At the foot of a lift's vertical lead screw, two ball bearings with spacers must be held on the bottom plate. Measured from the plate's top, on the screw's axis: the plate has a recess 22 mm across and 2 deep, and three M3 threads on a 35 circle. The stack of outer rings and spacers is 19 across and 19 tall, standing on the recess's floor. The rings must be clamped without play. The upper bearing's shield reaches out to 16.5 and lies 0.3 below the ring's face. The screw above it is 12.7 across. The housing is also the lift's lower stop: a rubber ring, 26 outside and 19 inside, lands on it at 18.5 above the plate, with up to 640 N if the motor stalls. Keep within 25 mm of the axis. We make 300 lifts a year.

The rings have to be clamped, so the housing must press on them before it meets the plate. A lip at the top bears on the upper ring, and the flange stays 0.5 mm off the plate; the three screws then pull only on the stack.

It is turned from 6061-T6. The 19 mm bore, the 21.96 mm spigot and the flange face are cut in one chucking, so the bearings sit true to the plate's recess. The spigot also ends 0.5 mm above the recess's floor.

The lip is 1.5 mm thick with a 15.5 mm hole, which clears the screw by 1.4 mm all round. It overlaps the shield slightly, but that lies 0.3 mm lower. It carries the screws' pull as well as the stop's 640 N. Tightened to 1 N m, each M3 screw pulls about 1 / (0.2 × 0.003) = 1,670 N, so the lip takes up to 3 × 1,670 + 640 = 5,650 N. Its shear is 5,650 / (π × 19 × 1.5) = 63 MPa. The load sits about 0.8 mm in from the bore's wall and bends the lip's root to about 5,650 × 0.8 × 6 / (π × 19 × 1.5²) = 202 MPa; 6061-T6 yields at about 276 MPa. So the lip holds, but the screws must not be tightened beyond 1 N m.

The body is 27 mm across, so the whole rubber ring lands on it. The flange is 43 mm, with counterbores 2 mm deep for the screw heads.

CAD program (build123d, mm):

```python
"""Bearing housing. One H7 bore takes both 698 bearings; the lip clamps their outer rings down on the bottom plate."""

from build123d import *

UP = (0, 0, 1)
ON = (Align.CENTER, Align.CENTER, Align.MIN)
UNDER = (Align.CENTER, Align.CENTER, Align.MAX)
CLEAR = {2: 2.2, 2.5: 2.9, 3: 3.4, 4: 4.5, 5: 5.5, 6: 6.6, 8: 9}
COUNTERBORE = {2.5: 5.3, 3: 6, 4: 8, 6: 11}
BASE_Z = 236
BASE_T = 38
PAD_H = 2
FLANGE_Z = BASE_Z + BASE_T + PAD_H
LEG_L = 253.5
LEG_Z = FLANGE_Z - LEG_L
HOUSING_FLANGE_D, HOUSING_FLANGE_T, HOUSING_D, HOUSING_H, HOUSING_CIRCLE = 43, 5, 27, 18.5, 35
HOUSING_LIP_D, HOUSING_SPIGOT_D, HOUSING_RECESS = 15.5, 22, 2
HOUSING_GAP, HOUSING_SINK = 0.5, 2  # the flange stays off the plate, so that its screws clamp the outer rings
BEARING_D = 19
BEARING_W = 6
SPACER_L = 3.5
BEARING_Z = (SPACER_L - HOUSING_RECESS, 2 * SPACER_L + BEARING_W - HOUSING_RECESS)  # over the bottom plate
SCREW_Z = LEG_Z + BEARING_Z[1] + BEARING_W  # the screw's shoulder


def seats(points, way):
    """Places on a face that looks along way."""
    return [Plane(origin=point, z_dir=way).location for point in points]


def circle(diameter, count, z, start=90):
    return [(p.position.X, p.position.Y, z) for p in PolarLocations(diameter / 2, count, start).local_locations]


def turned(diameter, start, end, mode=Mode.ADD):
    """A step of a turned piece, along z."""
    with Locations((0, 0, start)):
        Cylinder(diameter / 2, end - start, align=ON, mode=mode)


def drilled(points, way, diameter, depth):
    with Locations(*seats(points, way)):
        Cylinder(diameter / 2, depth, align=UNDER, mode=Mode.SUBTRACT)


def counterbored(points, way, thread, through, sink):
    drilled(points, way, CLEAR[thread], through)
    drilled(points, way, COUNTERBORE[thread], sink)


def rims(part, end):
    """The round edges at one end along z (0: the lowest, -1: the highest), smallest first."""
    return part.edges().filter_by(GeomType.CIRCLE).group_by(Axis.Z)[end].sort_by(SortBy.RADIUS)


with BuildPart() as housing:
    turned(HOUSING_SPIGOT_D - 0.04, HOUSING_GAP - HOUSING_RECESS, HOUSING_GAP)
    turned(HOUSING_FLANGE_D, HOUSING_GAP, HOUSING_FLANGE_T)
    chamfer(rims(housing, -1), 0.5)
    turned(HOUSING_D, HOUSING_FLANGE_T, HOUSING_H)
    turned(HOUSING_LIP_D, 0, HOUSING_H, Mode.SUBTRACT)
    turned(BEARING_D, -HOUSING_RECESS, SCREW_Z - LEG_Z, Mode.SUBTRACT)
    chamfer(rims(housing, 0) + rims(housing, -1)[-1:], 0.4)
    counterbored(circle(HOUSING_CIRCLE, 3, HOUSING_FLANGE_T), UP, 3, HOUSING_FLANGE_T, HOUSING_SINK)

result = housing.part
```
